The underside of our robot's base is open, with 400 V leads inside. Close it against chips, dust and fingers. It carries no load but its own weight, and comes off for work on the harness. The iron base is earthed by a screw of its own.

Datum: the turning axis on the base's flat underside, x forward. There is a round drum, 348 mm outside with 12 mm walls. Behind it is a box from x −409 to −190 and y ±115, with 10 mm walls and 22 mm corners. A narrower tunnel joins them.

M5 threads, 13 mm deep, lie on a radius of 168 mm at ±20°, ±90° and ±140°. More are at x −290, y ±110 and at x −404, y ±60.

The base stands on 30 mm high blocks. Their inner sides are at y ±176 from x −185 to −75, and at y ±191 from x 165 to 235. We need 200 a year.

One flat sheet can close drum, tunnel and box together, because their undersides lie in one plane. I use 2 mm aluminium 6061-T6, laser cut, with the edges broken and painted.

The outline is a band drawn tight round the drum's circle and the box's corners, 583 mm long and 348 mm wide. Following the narrow tunnel would save little metal and add inside corners. The straight flanks also stay clear of the blocks: at x −75 the edge is at y 164, 12 mm inside them.

Ten 5.5 mm holes match the threads and leave room for scatter in the drilled pattern. With the sheet only 2 mm thick, M5 button-head screws 12 mm long reach 10 mm into the threads.

The painted sheet lies straight on the base, without a gasket. That stops chips and fingers and most of the dust, but a water jet from below would get in.

With paint under all the screw heads, nothing would surely earth the sheet, though 400 V leads lie above it. So I have a ring 12 mm across masked before painting, round each of the two holes at x −290, on the lower face. The 9.5 mm heads of their screws sit there on bare metal and join it to the earthed base. I ask the base's designer to keep paint out of these two threads as well.

The part in FreeCAD (millimetres):

```python
"""Bottom cover. Its lower face is on z = 0; the upper one, at z = 2, lies against the base's underside."""

import math
import FreeCAD as App
import Part
from FreeCAD import Vector


def polar(radius, angle, a=0, b=0):
    return a + radius * math.cos(math.radians(angle)), b + radius * math.sin(math.radians(angle))


def grid(across, along):
    return [(a, b) for a in across for b in along]


CLEAR = {3: 3.4, 4: 4.5, 5: 5.5, 6: 6.6, 8: 9, 10: 11, 12: 13.5, 16: 17.5}
BASE_D = 348
BASE_WALL = 12
BOX_REAR = -409
BOX_HALF = 115
CORNER_R = 22
BOTTOM_T = 2
BOTTOM_SPOTS = [polar((BASE_D - BASE_WALL) / 2, way * angle) for angle in (20, 90, 140) for way in (-1, 1)] + grid((-290,), (-110, 110)) + grid((-404,), (-60, 60))


def hull():
    """The face that a band round the base's circle and the box's rear corners encloses."""
    radius = BASE_D / 2
    a, b = BOX_REAR + CORNER_R, BOX_HALF - CORNER_R
    # Direction from each circle's centre to the band's straight run on the +Y side
    leave = math.degrees(math.atan2(b, a) - math.acos((radius - CORNER_R) / math.hypot(a, b)))

    front_right = Vector(*polar(radius, -leave), 0)
    front_left = Vector(*polar(radius, leave), 0)
    left_start = Vector(*polar(CORNER_R, leave, a, b), 0)
    left_middle = Vector(*polar(CORNER_R, (leave + 180) / 2, a, b), 0)
    left_end = Vector(BOX_REAR, b, 0)
    right_start = Vector(BOX_REAR, -b, 0)
    right_middle = Vector(left_middle.x, -left_middle.y, 0)
    right_end = Vector(left_start.x, -left_start.y, 0)

    edges = [
        Part.Arc(front_right, Vector(radius, 0, 0), front_left).toShape(),
        Part.LineSegment(front_left, left_start).toShape(),
        Part.Arc(left_start, left_middle, left_end).toShape(),
        Part.LineSegment(left_end, right_start).toShape(),
        Part.Arc(right_start, right_middle, right_end).toShape(),
        Part.LineSegment(right_end, front_right).toShape(),
    ]
    return Part.Face(Part.Wire(edges))


def holes(spots, d):
    """Clearance holes right through the sheet."""
    return [Part.makeCylinder(d / 2, BOTTOM_T + 2, Vector(a, b, -1)) for a, b in spots]


cover = hull().extrude(Vector(0, 0, BOTTOM_T))
# No paint within 12 mm across round the two holes at x -290, on the lower face: their screws earth the sheet
cover = cover.cut(holes(BOTTOM_SPOTS, CLEAR[5]))

result = cover
Part.show(result)
```
